- Keeps a drone's folding arm straight on the ground; in flight, thrust holds the joint shut. It must snap shut by itself and open by thumb, in gloves.
- Datum: its pivot, a 4 mm dowel across a slot 10.4 mm wide. The slot's floor is 6.4 mm below.
- Catch: a fixed 4 mm dowel, 22 mm inward and 0.5 mm above the pivot.
- Spring: 7 mm across, 16 mm outward of the pivot, foot 7.2 mm below it. It pushes up with 19 N at its shut length of 12 mm.
- The arm's weight pulls the catch inward, away from the pivot, with 70 N, and several times that in a hard landing.
- Mud, fertiliser and hose water.
- 2,000 a year.

A hook does this with one moving piece. Its nose slopes, so it rides over the catch and drops behind it. The catch lies 0.5 mm above the pivot, so the arm's pull turns the hook further shut.

I mill the profile from 7075 plate, face it to 10 mm for the slot, sink the spring's seat and anodise it all over. The bar above the hook is 3.3 mm deep. With 70 N acting 3.85 mm below its middle, it sees about 17 MPa, which leaves ample margin for a hard landing.

The pivot hole is 4.3 mm. With the hook's own gap that gives 0.2 mm of play, so the latch still drops when dirty. A heel rests on the slot's floor when shut. The tail's underside slopes up and meets the floor after 12° of lift, when the hook clears the catch by 1 mm. A raised lip at the tail, 24 mm from the pivot, takes the thumb, which needs about 13 N to start against the spring alone. With the arm's weight on the hook it needs about 28 N: the spring's 304 N mm, 35 N mm from the pull's 0.5 mm lever, and 336 N mm from friction at the catch (0.2 x 70 N, 24 mm from the pivot). A gloved thumb can still do that, and lifting the arm a little with the other hand brings it back to 13 N.

The part in build123d (millimetres):

```python
"""Latch."""

import math
from functools import cache
from build123d import *

LATCH_AT = (15, 26)
LATCH_W = 10
LATCH_HOLE_D = 4.3  # with the hook's own gap, the latch has 0.2 of play to drop over its pin
LATCH_OUTLINE = ((-32, 3), (-32, 6), (20, 6), (23, 8), (26, 8), (26, -1), (5, -4.5), (-6, -4.5), (-7, -6.4), (-12, -6.4),
                 (-18, 2.7), (-24.05, 2.7), (-24.05, -1.5), (-26, -1.5))  # about its pivot: nose, back, thumb lip, heel, hook
SPRING_X = 31
SPRING_SEAT_D = 7.5
SPRING_HEAD = 30.8
UP = (Align.CENTER, Align.CENTER, Align.MIN)
CUT = Mode.SUBTRACT


def rod(d, z0, z1, mode=Mode.ADD):
    with Locations((0, 0, z0)):
        Cylinder(d / 2, z1 - z0, align=UP, mode=mode)


@cache
def make_latch():
    """The catch pin lies a little above its pivot, so the arm's weight draws the hook shut."""
    with BuildPart() as latch:
        with BuildSketch(Plane.XZ) as side:
            Polygon(*LATCH_OUTLINE[::-1], align=None)
            fillet([v for v in side.vertices() if any(math.dist((v.X, v.Y), LATCH_OUTLINE[k]) < 0.01 for k in (2, 7, 10, 11))], 1.6)
            fillet([v for v in side.vertices() if any(math.dist((v.X, v.Y), LATCH_OUTLINE[k]) < 0.01 for k in (1, 3, 4))], 1.5)
            Circle(LATCH_HOLE_D / 2, mode=CUT)
        extrude(amount=LATCH_W / 2, both=True)
        with Locations((SPRING_X - LATCH_AT[0], 0)):
            rod(SPRING_SEAT_D, -LATCH_W, SPRING_HEAD - LATCH_AT[1], CUT)
    return latch.part


result = make_latch()
```
